- Joins a carbon foot spring to the ankle connector of a prosthetic leg.
- Datum: the connector's vertical axis; heights from the spring's flat top face.
- Spring below: 7 mm thick and 50 mm wide, held by two M6 x 20 screws with 1.6 mm washers, 22 mm ahead of and behind the axis.
- Connector above: a round base of 42 mm with a 16 x 6.5 mm spigot, a 4 mm dowel 13 mm ahead of the axis, and a central M10 x 16 socket screw from below. That screw's head is 16 mm across and 10 mm high, and it pulls 36 kN.
- Room: inside an oval opening of 58 x 76 mm in the foot's cover, and no more than 30 mm high.
- Load: 1,230 N up to 150 mm ahead of the axis.
- Damp shoe, 150 a year.

The height adds up from the M10 screw. Its head needs 10 mm and must not touch the spring, so its pocket is 10.5 mm deep. Above it comes a 5.7 mm web that takes the 36 kN, then 6.8 mm for the spigot's bore. That makes 23 mm.

In plan it is 44 x 62 mm with 14 mm corners, enough to carry the 42 mm base and still pass the oval opening. The length matters too. The toe load acts 119 mm ahead of the block's front edge and the rear screw 53 mm behind it, so that screw sees 2.8 kN.

Each M6 screw finds 11.4 mm of thread, nearly two diameters, in blind holes. The top is relieved by 0.3 mm inside 32 mm, so the connector bears near its rim and can't rock. It is milled from 7075-T6, then anodised 0.01 mm thick and sealed, because in a damp shoe bare aluminium corrodes against the carbon spring, threads included. The dowel's bore is masked: the coat would narrow it by about 0.01 mm, and tighten its 0.02 mm press fit by half. The block is bedded on the spring with sealant, which also goes under the M6 screws' washers, and thread lock fills their threads, so that water stays out.

The model, in CadQuery:

```python
"""Foot block."""

import cadquery as cq

PITCH = {2: 0.4, 3: 0.5, 4: 0.7, 5: 0.8, 6: 1.0, 8: 1.25, 10: 1.5}
CLEAR = {2: 2.4, 3: 3.4, 4: 4.5, 5: 5.5, 6: 6.6, 8: 9.0, 10: 11.0}
PRESS = 0.02  # how much smaller a bore is than its bearing or dowel
LEAD_IN = 0.3
SPIGOT_D, SPIGOT_H = 16, 6.5
DOWEL_D, DOWEL_Y, DOWEL_DEPTH = 4, -13, 4
PYRAMID_SCREW = (10, 16)  # class 12.9 at 65 N m, for 36 kN; locked at the works
PYRAMID_WEB, SCREW_ROOM = 6, 16.5  # from the spigot's end to the head's pocket, 0.3 of it a gap, and the bore for the screw's head
SEAT_RELIEF_D = 32
SEAT_RELIEF = 0.3
BLOCK = (44, 62, 23)  # anodised 0.01 mm thick and sealed, but for the dowel's bore
KEEL_BOLT_Y = 22


def tapped(body, points, size, depth):
    """Blind threads, up from the underside, with the rest of their core holes."""
    pitch = PITCH[size]
    holes = cq.Workplane("XY").pushPoints(points)
    thread = holes.circle(size / 2).extrude(depth)
    rest = holes.circle(core(size, pitch) / 2).extrude(depth + 1.6 * pitch)
    return body.cut(thread).cut(rest)


def core(size, pitch):
    return round(size - pitch + 0.01, 1)


def seat(body, at, d, depth):
    """A bore with a lead-in."""
    return (
        body.faces(">Z")
        .workplane(offset=-SEAT_RELIEF, origin=(0, 0, 0))
        .pushPoints([at])
        .cskHole(d, d + 2 * LEAD_IN, 90, depth)
    )


def seat_pyramid(body, top):
    """Relief, pilot, dowel and screw under a pyramid whose base lies at top."""
    relief = (
        cq.Workplane("XY", origin=(0, 0, top))
        .circle(SEAT_RELIEF_D / 2)
        .extrude(-SEAT_RELIEF)
    )
    body = body.cut(relief)
    body = seat(body, (0, 0), SPIGOT_D, SPIGOT_H)
    body = seat(body, (0, DOWEL_Y), DOWEL_D - PRESS, DOWEL_DEPTH + 0.5)
    screw = cq.Workplane("XY").circle(CLEAR[PYRAMID_SCREW[0]] / 2).extrude(top)
    head = (
        cq.Workplane("XY")
        .circle(SCREW_ROOM / 2)
        .extrude(top - SPIGOT_H - PYRAMID_WEB)
    )
    return body.cut(screw).cut(head)


KEEL_THREAD = 14.5

block = cq.Workplane("XY").box(*BLOCK, centered=(True, True, False)).edges("|Z").fillet(14)
block = seat_pyramid(block, BLOCK[2])
block = tapped(block, [(0, KEEL_BOLT_Y), (0, -KEEL_BOLT_Y)], 6, KEEL_THREAD)

result = block
```
